A stiff support for a rubber seal lip, standing still in a bearing's outer ring. Heights are from the ring's seating step, positive outward.

- Outer ring: the step runs from 39.4 to 42.8 mm diameter. Above it is a groove 42.8 mm across and 1.5 mm high, then a mouth of 42.2 mm that the part must pass.
- Turning inner ring: 29.6 mm across. The rubber, bonded to this part, bridges the gap and needs nearly 3 mm of free length to flex.
- Turning cage: up to 0.4 mm below the step, play included.
- Turning flinger: rim 40.4 to 41.2 mm across, its edge 1.8 mm above the step.
- Load: up to 0.5 bar of grease pressure from inside, about 35 N outward. It must not come out or turn.
- 400,000 needed yearly.

The part has to pass a 42.2 mm mouth and then hold in a 42.8 mm groove, so it must change shape after it is in. Soft DC01 sheet, 0.4 mm thick, allows that and is cheap to press.

It is a shallow cup. With its flange upright it is 42.1 mm across and drops in with 0.1 mm to spare. A tool then spreads the flange by 22°, to 42.8 mm, which puts it 0.3 mm behind the mouth all round. At 1.5 mm high, it fills the groove and stays below the flinger's rim.

The flat floor rests on the step, which sets the lip's position. Its bore is 35.2 mm, leaving 2.8 mm to the inner ring for the rubber to flex in. The steel is phosphated so that the rubber bonds to it.

CAD program (OpenSCAD, mm):

```openscad
// Seal carrier. A shallow cup. It goes in with its flange upright (flare 0), which is then spread into the outer ring's groove.

$fn = 240;

rim_r = 21.1;
seal_width = 1.5;
carrier_in = 17.6;
carrier_out = rim_r - 0.05;
carrier_t = 0.4;
carrier_bend = 0.8;
carrier_flare = 22;
flare = carrier_flare;

bend_angle = 90 - flare;
bend_steps = 24;

// Point on the bend at radius r, a degrees on from the floor
function bend_point(r, a) =
    [carrier_out - carrier_bend + r * sin(a), carrier_bend - r * cos(a)];

// Bend at radius r, followed by the straight flange
function bend_and_flange(r) = [
    for (i = [0 : bend_steps]) bend_point(r, bend_angle * i / bend_steps),
    bend_point(r, bend_angle) + seal_width * [cos(bend_angle), sin(bend_angle)]
];

function reversed(points) = [for (i = [len(points) - 1 : -1 : 0]) points[i]];

module carrier_profile() {
    intersection() {
        polygon(concat(
            [[carrier_in, 0]],
            bend_and_flange(carrier_bend),
            reversed(bend_and_flange(carrier_bend - carrier_t)),
            [[carrier_in, carrier_t]]
        ));
        // The flange ends flush with the seal's width
        square([2 * rim_r, seal_width]);
    }
}

module carrier() {
    rotate_extrude() carrier_profile();
}

carrier();
```
